A small servo motor hangs through a window in a robot's forearm and drives a toothed belt. This part holds the motor on the forearm's flat side and lets the belt be tensioned.

Datum: the window's centre, x along the belt.

- Window: 68 mm across. Motor body: 60 mm.
- Four M4 threads in the forearm at x, y = ±28.5 mm.
- Motor face: a 29 mm pilot, 2 mm high. Four M3 screws on a 53 mm circle come from behind and reach 3.5 mm past that face.
- Tension travel: 2 mm each way along x.
- The belt's near edge runs 5.5 mm above the forearm's side.
- Belt pull: 97 N at peak.
- 80 a year.

The belt leaves 5.5 mm of height, and the M3 screws want thread. A 4 mm plate meets both: 3.5 mm of engagement, more than one diameter, and 1.5 mm left under the belt. S235 is chosen because such short threads hold better in steel than in aluminium.

The tension travel is cut into the plate as four slots, 4.5 mm wide and 8.5 mm long. The plate is 69 mm wide but 73 mm long, so the slots keep the same 3.75 mm of edge as they have at the sides. The 60 mm motor moves 2 mm each way in its 68 mm window and still clears it by 2 mm.

A 29.2 mm hole centres the motor's pilot. Four M4 screws clamp the plate by friction, which is ample for 97 N. It is laser-cut, tapped from a jig and zinc plated.

The model, in FreeCAD:

```python
"""Motor plate."""

import math
import FreeCAD as App
import Part
from FreeCAD import Vector

CLEAR = {3: 3.4, 4: 4.5, 5: 5.5, 6: 6.6, 8: 9, 10: 11, 12: 13.5, 16: 17.5}

WRIST_BEARING = ("6801", 21, 5)  # name, outside, width
WRIST_TIE = (3, 60, 53)  # screws through shield and housing: size, length, circle
WRIST_PILOT_D = WRIST_BEARING[1] + 8
MOTOR_PLATE = (69, 4, 6)
PLATE_SCREW_AT = 28.5
MOTOR_SLIDE = 2


def polar(r, degrees):
    return r * math.cos(math.radians(degrees)), r * math.sin(math.radians(degrees))


def circle_of(count, d):
    return [polar(d / 2, 180 / count + 360 * k / count) for k in range(count)]


def slot_shape(x, y, long, wide, depth):
    """A slot along x with round ends, centred on (x, y) and standing on z = 0."""
    r = wide / 2
    a, b = x - long / 2 + r, x + long / 2 - r
    outline = Part.Wire([
        Part.LineSegment(Vector(a, y - r, 0), Vector(b, y - r, 0)).toShape(),
        Part.Arc(Vector(b, y - r, 0), Vector(b + r, y, 0), Vector(b, y + r, 0)).toShape(),
        Part.LineSegment(Vector(b, y + r, 0), Vector(a, y + r, 0)).toShape(),
        Part.Arc(Vector(a, y + r, 0), Vector(a - r, y, 0), Vector(a, y - r, 0)).toShape(),
    ])
    return Part.Face(outline).extrude(Vector(0, 0, depth))


PLATE_HOLES = [(u * PLATE_SCREW_AT, v * PLATE_SCREW_AT) for u in (-1, 1) for v in (-1, 1)]

wide, high, thick = MOTOR_PLATE[0] + 2 * MOTOR_SLIDE, MOTOR_PLATE[0], MOTOR_PLATE[1]
plate = Part.makeBox(wide, high, thick, Vector(-wide / 2, -high / 2, 0))
corners = [e for e in plate.Edges if e.BoundBox.ZLength > thick / 2]
plate = plate.makeFillet(MOTOR_PLATE[2], corners)

cutters = [Part.makeCylinder(WRIST_PILOT_D / 2 + 0.1, thick)]
for x, y in PLATE_HOLES:  # slots to tension the belt
    cutters.append(slot_shape(x, y, CLEAR[4] + 2 * MOTOR_SLIDE, CLEAR[4], thick))
for x, y in circle_of(4, WRIST_TIE[2]):
    cutters.append(Part.makeCylinder(WRIST_TIE[0] / 2, thick, Vector(x, y, 0)))

result = plate.cut(cutters)
Part.show(result)
```
